One travel wheel of a solar cleaning robot is driven through this shaft, which also turns a guide roller through a mitre gear. Positions run from the crossing of the two shafts, negative toward the wheel (mm).

- Bearings 6002 (15 × 32 × 9): −42 to −33, and 29.8 to 38.8.
- Mitre gear, bore 15.04: −31 to −15, on a 2 mm shim against the first bearing. It needs a fixed axial stop.
- Wheel hub, bore 15.1: −102 to −62, with a loose sleeve up to the bearing.
- Sprocket, bore 15.1: 40.8 to 56, on a 2 mm shim.
- Hub, gear and sprocket have 5 mm DIN 6885 keyways. Caps with M6 screws clamp hub and sprocket from the ends.
- Torque 17 N·m; 300 N across the wheel's middle at −94.5; chain pull 600 N at 53; 34 rpm, both ways.
- Outdoors. 3,000 a year.

Everything slides on from the two ends, so the shaft is 15 mm throughout with one 18 mm collar from −15 to 29.8. The collar stops the gear on one side and the second bearing on the other.

The bearing zone is ground to 15.01 mm for a firm seat, and the rest to 14.97 mm so that bearings pass over it. The ends stop at −101 and 55, 1 mm short of hub and sprocket, so the caps clamp those parts and don't bottom on the shaft.

The wheel bends the shaft with 300 N × 57 mm = 17 N·m at the bearing. Even taken in full at the gear's keyway, where the section modulus is 259 mm³, that is 66 MPa. The chain bends it less, with 600 N × 19 mm = 11 N·m at the other bearing. Stainless 303 bears it, resists weather and turns cleanly.

Keyways are 3 mm deep, 25 mm long for the hub and 12 mm for gear and sprocket. They lie in one line, so they are milled in one setting.

The part in CadQuery (millimetres):

```python
"""Upper axle."""

import math
import cadquery as cq

HUB_BOSS_L = 40
UPPER_WHEEL_V = -62
BEARING_W = 9
BOX_IN = -42
BOX_OUT = 39
GEAR_FRONT = -15
GEAR_BACK = -31
COLLAR_D = 18
SHAFT_SHORT = 1
SHAFT_CHAMFER = 0.5
SEAT_D, FREE_D, END_FLOAT = 15.01, 14.97, 0.2  # bearing seats k6; the bearings slide over the rest, and have 0.2 of end play between two plates that hold them in, at BOX_IN and BOX_OUT
KEY_W = 5
KEY_FLOOR = 4.5
SHORT_KEY = 12
LONG_KEY = 25
END_THREAD = 6
END_DEEP = 13
SPROCKET_BACK = 56
PITCHES = {3: 0.5, 4: 0.7, 5: 0.8, 6: 1, 8: 1.25}


def tan(degrees):
    return math.tan(math.radians(degrees))


def turned(points):
    """A solid of revolution about z, from its half section (radius, z)."""
    return cq.Workplane("XZ").polyline(points).close().revolve(360, (0, 0, 0), (0, 1, 0))


def tapped(d, deep):
    """A blind tapped hole that runs down from z = 0, drilled four pitches further."""
    core, floor = (d - PITCHES[d]) / 2, -deep - 4 * PITCHES[d]
    return turned([(0, 0), (d / 2 + 0.3, 0), (d / 2, -0.3), (d / 2, -deep), (core, -deep), (core, floor), (0, floor - core / tan(59))])


GEAR_KEY = (GEAR_FRONT + GEAR_BACK) / 2, SHORT_KEY
SPROCKET_KEY = SPROCKET_BACK - SHAFT_SHORT - 1.5 - SHORT_KEY / 2, SHORT_KEY
AXLE_SEAT = (BOX_IN, BOX_OUT - END_FLOAT)


def hub_key(face):
    return face - HUB_BOSS_L / 2, LONG_KEY


def axle_sizes(face):
    """Ends, seat, collar and keys (middle, length) of a shaft."""
    ends = face - HUB_BOSS_L + SHAFT_SHORT, SPROCKET_BACK - SHAFT_SHORT
    collar = GEAR_FRONT, AXLE_SEAT[1] - BEARING_W
    return ends, AXLE_SEAT, collar, [hub_key(face), GEAR_KEY, SPROCKET_KEY]


UPPER_AXLE = axle_sizes(UPPER_WHEEL_V)


def shaft(ends, seat, collar, keys):
    rod = cq.Workplane("XY")
    for d, (start, end) in ((FREE_D, ends), (SEAT_D, seat), (COLLAR_D, collar)):
        rod = rod.union(cq.Workplane("XY", origin=(0, 0, start)).circle(d / 2).extrude(end - start))
    rod = rod.faces("<Z or >Z").edges().chamfer(SHAFT_CHAMFER)

    thread = tapped(END_THREAD, END_DEEP)
    rod = rod.cut(thread.translate((0, 0, ends[1])))
    rod = rod.cut(thread.rotate((0, 0, 0), (1, 0, 0), 180).translate((0, 0, ends[0])))

    for middle, length in keys:
        rod = rod.cut(
            cq.Workplane("YZ", origin=(KEY_FLOOR, 0, middle))
            .slot2D(length, KEY_W, 90)
            .extrude(KEY_W)
        )
    return rod


result = shaft(*UPPER_AXLE)
```
